A saddle carries a power pack of about 4 kg, centred 73.5 mm from the axis of a 55 mm steel barrel, and this part pulls the saddle against the barrel so that the pack neither slides nor turns in use. The saddle covers half the barrel over a length of 39 mm and ends in flat faces level with the barrel's axis, which hold M4 threads, 11 mm deep, at ±31 mm across and ±11 mm along from the middle. The part may reach 47 mm from the axis across and 50 mm away from the saddle, meets mud, water jets and -20 to +60 °C, and is needed 3,000 times a year.

The pack's weight turns the joint with 4 × 9.81 × 0.0735 = 2.9 N m, which takes about 105 N of friction at the barrel's skin. Four M4 screws give that easily, so the clamp can be light.

It has one section along its length. I saw it 39 mm long from a 6061-T6 extrusion and mill only the ends, edges, screw pockets and holes. It is painted against mud and water.

The inside is a 55 mm bore. The flat faces stop 0.8 mm short of the saddle's, so the screws squeeze the barrel before metal meets metal. Without that gap a barrel at the small end of its tolerance could stay loose.

The back is round with a flat on it, 3 mm thick behind the barrel. Pockets 8 mm wide, open to the sides, let the screws in and seat their heads 8 mm from the axis plane. An M4x16 screw then reaches 8 mm into the saddle.

The part in FreeCAD (millimetres):

```python
"""Clamp."""

import math

import FreeCAD as App
import Part
from FreeCAD import Vector

BARREL_D = 55
SADDLE_H, SADDLE_L, CLAMP_FLAT, CLAMP_GAP, CLAMP_EDGE, CLAMP_SHIFT, CLAMP_BLEND = 72, 39, 30.5, 0.8, 1, 2.5, 8
CLAMP_SCREWS = [(y, z) for y in (31, -31) for z in (11, -11)]
CLAMP_SEAT, POCKET_W, POCKET_R = 8, 8, 3
M4_CLEAR = 4.5
X = Vector(1, 0, 0)


def on_circle(centre, radius, angle):
    """The point of a circle at that angle."""
    return centre + Vector(radius * math.cos(angle), radius * math.sin(angle), 0)


def clamp_outline():
    """A round back with a flat on it."""
    r = SADDLE_H / 2
    blend_x = CLAMP_BLEND - CLAMP_FLAT
    # The angle at which the round back runs into the blend
    turn = math.acos((blend_x + CLAMP_SHIFT) / (r - CLAMP_BLEND))
    blend_y = (r - CLAMP_BLEND) * math.sin(turn)

    back = Vector(-CLAMP_SHIFT, 0, 0)
    upper = Vector(blend_x, blend_y, 0)
    lower = Vector(blend_x, -blend_y, 0)

    gap_low, gap_high = Vector(-CLAMP_GAP, -r, 0), Vector(-CLAMP_GAP, r, 0)
    back_low, back_high = Vector(-CLAMP_SHIFT, -r, 0), Vector(-CLAMP_SHIFT, r, 0)
    turn_low, turn_high = on_circle(back, r, -turn), on_circle(back, r, turn)
    flat_low, flat_high = Vector(-CLAMP_FLAT, -blend_y, 0), Vector(-CLAMP_FLAT, blend_y, 0)
    back_mid, blend_mid = (math.pi / 2 + turn) / 2, (turn + math.pi) / 2

    curves = [
        Part.LineSegment(gap_low, gap_high),
        Part.LineSegment(gap_high, back_high),
        Part.Arc(back_high, on_circle(back, r, back_mid), turn_high),
        Part.Arc(turn_high, on_circle(upper, CLAMP_BLEND, blend_mid), flat_high),
        Part.LineSegment(flat_high, flat_low),
        Part.Arc(flat_low, on_circle(lower, CLAMP_BLEND, -blend_mid), turn_low),
        Part.Arc(turn_low, on_circle(back, r, -back_mid), back_low),
        Part.LineSegment(back_low, gap_low),
    ]
    return Part.Face(Part.Wire([c.toShape() for c in curves]))


outline = clamp_outline()
outline.translate(Vector(0, 0, -SADDLE_L / 2))
part = outline.extrude(Vector(0, 0, SADDLE_L))

rims = [
    e for e in part.Edges
    if abs(abs(e.CenterOfMass.z) - SADDLE_L / 2) < 1e-4 and e.CenterOfMass.x < -2 * CLAMP_GAP
]
part = part.makeChamfer(CLAMP_EDGE, rims)

part = part.cut(Part.makeCylinder(BARREL_D / 2, SADDLE_L + 2, Vector(0, 0, -SADDLE_L / 2 - 1)))

for y, z in CLAMP_SCREWS:
    middle = y + math.copysign(POCKET_W / 2, y)
    pocket = Part.makeBox(
        CLAMP_FLAT, 2 * POCKET_W, POCKET_W,
        Vector(-CLAMP_SEAT - CLAMP_FLAT, middle - POCKET_W, z - POCKET_W / 2),
    )
    pocket = pocket.makeFillet(POCKET_R, [e for e in pocket.Edges if e.BoundBox.XLength > CLAMP_FLAT / 2])
    part = part.cut(pocket)
    part = part.cut(Part.makeCylinder(M4_CLEAR / 2, CLAMP_SEAT, Vector(-CLAMP_SEAT, y, z), X))

result = part.removeSplitter()
Part.show(result)
```
